Under the deck of a small walking toy, three parallel 2 mm shafts run in pairs of these brackets. One design has to serve every position. Datum: the deck's flat underside, and the line through the two fixing screws.

- Fixing: two 2.3 mm tapping screws, 5 mm apart along the line, heads 3.8 across, driven from below.
- Shaft centres midway between the screws: 4 mm below the deck for one shaft, 7.2 mm for the other two.
- Gear hubs run against the outer face, which lies 3 mm outboard of the screw line.
- One shaft is knurled to 2.1 mm at its ends and is pushed through.
- Up to 483 rpm with about 1 N; up to 17 N for moments when the feet are held.
- Dry, no maintenance. 300,000 a year.

At 300,000 a year a progressive die pays, and a bent strip of 0.5 mm mild steel, nickel plated, is enough. Two holes in each upright, 4 and 7.2 mm down, make one bracket fit all three shafts, with 1.05 mm of steel left between them.

The holes are 2.15 mm, so the knurled ends pass. The shafts run in the bare holes: at 483 rpm a 2 mm shaft rubs at only 0.05 m/s.

The upright tapers from 10 mm to a round tip of 2.2 mm radius about the lower hole. In a jam, 17 N at the lower hole bends the upright's root, 6.4 mm above it, to about 13 MPa. The inner face stands 2.5 mm from the screw line, which leaves 0.6 mm beside the screw heads. The flange's free corners are rounded to 1 mm for children's fingers.

The part in CadQuery (millimetres):

```python
"""Shaft bracket. The flange lies under z = 0 with its screw holes on the y axis; the upright hangs on the +x side."""

from math import asin, atan2, hypot, tan
import cadquery as cq

SIDES = (-1, 1)
GRID = 5
SHEET_T, BRACKET_W, BRACKET_BEND, BRACKET_CORNER = 0.5, 10, 0.3, 1
SCREW_HOLE = 2.4
BRACKET_TOE, BRACKET_HEEL, BRACKET_SHOULDER, BRACKET_TIP = 2.4, 2.5, 1.3, 2.2
BEARING_D, UPPER_HOLE, LOWER_HOLE = 2.15, 4, 7.2  # the knurls pass; the shafts run in the bare holes with under 1 N each, at 0.05 m/s


def bent_strip():
    """The bent strip at full width; its leg runs past the upright's tip."""
    outside = BRACKET_HEEL + SHEET_T
    bend_x, bend_z = BRACKET_HEEL - BRACKET_BEND, -SHEET_T - BRACKET_BEND
    end = -(LOWER_HOLE + 2 * BRACKET_TIP)
    return (
        cq.Workplane("XZ")
        .moveTo(-BRACKET_TOE, 0)
        .lineTo(bend_x, 0)
        .tangentArcPoint((outside, bend_z), relative=False)
        .lineTo(outside, end)
        .lineTo(BRACKET_HEEL, end)
        .lineTo(BRACKET_HEEL, bend_z)
        .tangentArcPoint((bend_x, -SHEET_T), relative=False)
        .lineTo(-BRACKET_TOE, -SHEET_T)
        .close()
        .extrude(BRACKET_W / 2, both=True)
    )


def bracket_apex():
    """The depth at which the upright's sides would meet; they are tangent to its round tip."""
    drop = LOWER_HOLE - BRACKET_SHOULDER
    return BRACKET_SHOULDER + BRACKET_W / 2 * tan(atan2(drop, BRACKET_W / 2) + asin(BRACKET_TIP / hypot(drop, BRACKET_W / 2)))


def bracket_upright():
    """The tapered upright's outline, as a prism along x."""
    half = BRACKET_W / 2
    return (
        cq.Workplane("YZ")
        .polyline([(half, 0), (-half, 0), (-half, -BRACKET_SHOULDER), (0, -bracket_apex()), (half, -BRACKET_SHOULDER)])
        .close()
        .extrude(BRACKET_W, both=True)
        .edges("<Z")
        .fillet(BRACKET_TIP)
    )


bracket = bent_strip().edges("|Z and <X").fillet(BRACKET_CORNER).intersect(bracket_upright())

result = (
    bracket
    .copyWorkplane(cq.Workplane("XY"))
    .pushPoints([(0, side * GRID / 2) for side in SIDES])
    .hole(SCREW_HOLE)
    .copyWorkplane(cq.Workplane("YZ", origin=(BRACKET_HEEL + SHEET_T, 0, 0)))
    .pushPoints([(0, -UPPER_HOLE), (0, -LOWER_HOLE)])
    .hole(BEARING_D)
)
```
